- Job: the cab floor of a toy crawler. It closes the gap between two steel rails, each 12 mm wide, centred at y = ±12.7 mm.
- Datum: midway between the front pair of bolts, x to the rear.
- M3.5 bolts pass through it at x = 0 and x = 25.65 mm, both at y = ±12.7 mm.
- Two round posts, 9.5 mm across, stand on the rails at x = −37.85 mm, y = ±12.7 mm. The floor stops short of them.
- The rear bolts are 6 mm long. Each must pass two 0.8 mm steel layers, this floor and a 2.8 mm nut.
- Other builds use bolts on a 12.7 mm grid, mainly over the rails.
- Load: a light toy figure. Indoor use, handled by children.
- 30,000 a year.

The rails carry the vehicle, so this piece only has to cover a 13.4 mm gap and survive being bent by a child. Polypropylene sheet does that. At 0.4 mm it leaves 6 − 1.6 − 0.4 − 2.8 = 1.2 mm of the rear bolts beyond their nuts.

A flat outline in thin sheet suits a steel-rule die, which cuts edge and openings in one stroke.

The sheet is 63.5 × 37.4 mm. The width reaches the outer edges of both rails. Centred on the front bolts, it ends 1.35 mm short of the round posts, and slid fully forward in its slots it still just clears them.

The bolts are 25.65 mm apart and the grid gives 25.4 mm, which the openings take up easily. They are slots, 6.6 × 4 mm. They leave a bolt 1.55 mm each way lengthwise and 0.25 mm sideways. Ten slots lie over the rails and two more on the centreline, one near each end, for other builds. Slot corners have a 0.8 mm radius and the sheet's corners 1 mm.

CAD program (CadQuery, mm):

```python
"""Floor sheet."""

import cadquery as cq

PITCH = 12.7
STRIP_W = 12
FLOOR_L, FLOOR_W, FLOOR_T, FLOOR_CORNER = 5 * PITCH, 2 * PITCH + STRIP_W, 0.4, 1
FLOOR_SLOT = (6.6, 4, 0.8)  # length, width, corner radius


def floor_slots():
    return [(i * PITCH, j * PITCH) for i in range(-2, 3) for j in (-1, 0, 1) if j or abs(i) == 2]


slot_l, slot_w, slot_r = FLOOR_SLOT
slots = (
    cq.Workplane("XY")
    .pushPoints(floor_slots())
    .rect(slot_l, slot_w)
    .extrude(FLOOR_T)
    .edges("|Z")
    .fillet(slot_r)
)

floor = (
    cq.Workplane("XY")
    .rect(FLOOR_L, FLOOR_W)
    .extrude(FLOOR_T)
    .edges("|Z")
    .fillet(FLOOR_CORNER)
    .cut(slots)
)

result = floor
```
